- The free end of a lead screw turns inside a hollow push rod that slides 100 mm without turning. This part keeps the screw central there.
- Datum: the shoulder of the screw's end spigot. The spigot is 7.97 mm in diameter and 9 long, with a 3 mm cross hole at 4.5.
- A spring pin, 3 x 16 mm, goes through that hole.
- Rod bore: 17 mm. At assembly its M18 x 1 end thread, 16.9 inside, also passes over the part.
- Extended, the drive nut stops 1 mm behind the shoulder. Retracted, a plug in the rod comes to 10 mm ahead of it.
- Speed up to 485 rpm; no thrust; greased.
- 5,000 a year.

This is a plain bearing that turns with the screw and slides in a steel bore, so I turn it from CuSn12 bronze bar, ream it and part it off.

The outside is 16.7 mm. That passes the 16.9 mm thread at assembly and leaves 0.3 mm of play in the 17 mm bore, close enough to keep the screw central. The 9 mm length covers the spigot and stops 1 mm short of the plug when the rod is in. A 0.5 mm chamfer breaks the edge facing the nut.

With no thrust to carry, one cross pin is enough. The 8 mm bore slips over the spigot, and the 3 mm hole at mid-length is drilled in a jig to meet the screw's. The 16 mm pin ends 0.35 mm below the surface on each side, so it can't score the rod.

The model, in CadQuery:

```python
"""Tip guide. Centres the screw in the rod; it is pinned on a plain spigot, and takes no thrust."""

import cadquery as cq

GUIDE_D = 16.7
GUIDE_L = 9
TIP_D = 8
PIN_D = 3


def half(*points, plane="XZ"):
    """A half section through (diameter, z) points, to be revolved."""
    return cq.Workplane(plane).polyline([(d / 2, z) for d, z in points]).close()


GUIDE_OUTSIDE = [(GUIDE_D - 1, 0), (GUIDE_D, 0.5), (GUIDE_D, GUIDE_L)]

guide = half((TIP_D, GUIDE_L), (TIP_D, 0), *GUIDE_OUTSIDE).revolve(360, (0, 0, 0), (0, 1, 0))
pin_hole = cq.Workplane("YZ").center(0, GUIDE_L / 2).circle(PIN_D / 2).extrude(GUIDE_D, both=True)

result = guide.cut(pin_hole)
```
